A 2 mm rope that lifts a rover's forearm ends in a sewn eye, and this part holds the eye and lets the rope be tensioned. The rope arrives in a straight line, 4 mm to one side of the forearm's middle plane, with a pull of up to 440 N. Farther along that line a fixed bar has two M4 threads, 20 mm to either side of the middle plane; two M4 socket screws, with heads 7 mm in diameter, draw this part toward it. The forearm's cheeks are 58 mm apart inside, and the part has to be threaded through the finished eye there. Two are needed a year.

It has to pass through a sewn eye, so a slim round bar suits best: 10 mm in diameter and 50 mm long, turned from 6061. That leaves 4 mm to each cheek.

The eye lies in a waist of 8 mm diameter, whose shoulders stop it from creeping toward a screw. The waist is 12 mm wide, so the rope can lie 4 mm off the middle and still run straight.

The offset loads the screws unequally, with 265 and 175 N. At the eye, 265 N × 16 mm bends the 8 mm waist with about 84 MPa, far below the yield of 6061.

A screw head needs a flat seat on a round bar. Each hole is therefore counterbored to 7.5 mm, down to 3.3 mm above the axis, and the screw passes through a 4.5 mm hole. With two screws the bar can also be set square to the rope.

The part in build123d (millimetres):

```python
"""Yoke. The lift rope's eye lies in its waist."""

from math import radians, sin, tan
from build123d import *

CLEAR = {3: 3.4, 4: 4.5, 5: 5.5, 10: 10.5}
LEAD_IN = 0.4
HUB_CLAMP_BORE = 7.5
YOKE_D = 10
YOKE_L = 50
YOKE_WAIST = (8, 12)
YOKE_SEAT = 3.3
YOKE_SCREW_Y = 20
Y = Vector(0, 1, 0)
BELOW = (Align.CENTER, Align.CENTER, Align.MAX)


def facing(point, way):
    """A place whose z points out of a face."""
    return Plane(origin=point, z_dir=way).location


def lifted(places, height):
    return [place * Pos(0, 0, height) for place in places]


def outline(*points):
    """A flat face through corners (x, y), or (x, y, radius) where they are rounded."""
    spots, edges, runs = [Vector(*p[:2]) for p in points], [], []
    for k, p in enumerate(points):
        here = spots[k]
        back, on = (spots[k - 1] - here).normalized(), (spots[(k + 1) % len(spots)] - here).normalized()
        half, r = radians(back.get_angle(on)) / 2, p[2] if len(p) > 2 else 0
        runs.append((here + back * r / tan(half), here + on * r / tan(half)))
        if r:
            edges.append(Edge.make_three_point_arc(runs[k][0], here + (back + on).normalized() * (r / sin(half) - r), runs[k][1]))
    edges += [Edge.make_line(runs[k - 1][1], runs[k][0]) for k in range(len(runs))]
    return Face(Wire(edges))


def turned(*points, edge=LEAD_IN, mode=Mode.ADD):
    """Revolves a section (diameter, z), given counter-clockwise, with a lead-in on its outer corners."""
    spots, section = [Vector(d / 2, z) for d, z in points], []
    for k, here in enumerate(spots):
        back, on = spots[k - 1] - here, spots[(k + 1) % len(spots)] - here
        if edge and here.X and on.cross(back).Z > 0 and abs(on.dot(back)) < 1e-6 and min(back.length, on.length) > 2.2 * edge:
            section += [here + back.normalized() * edge, here + on.normalized() * edge]
        else:
            section.append(here)
    revolve(Plane.XZ * outline(*[(p.X, p.Y) for p in section]), Axis.Z, mode=mode)


def drill(places, d, depth):
    with Locations(*lifted(places, 0.01)):
        Cylinder(d / 2, depth + 0.02, align=BELOW, mode=Mode.SUBTRACT)


YOKE_SCREWS = [facing((0, YOKE_SEAT, side * YOKE_SCREW_Y), Y) for side in (-1, 1)]

waist, width = YOKE_WAIST
half = [(waist, width / 2), (YOKE_D, width / 2), (YOKE_D, YOKE_L / 2), (0, YOKE_L / 2)]
with BuildPart() as yoke:
    turned(*[(d, -z) for d, z in half[::-1]], *half)
    drill(lifted(YOKE_SCREWS, YOKE_D / 2), HUB_CLAMP_BORE, YOKE_D / 2)
    drill(YOKE_SCREWS, CLEAR[4], YOKE_D)

result = yoke.part
```
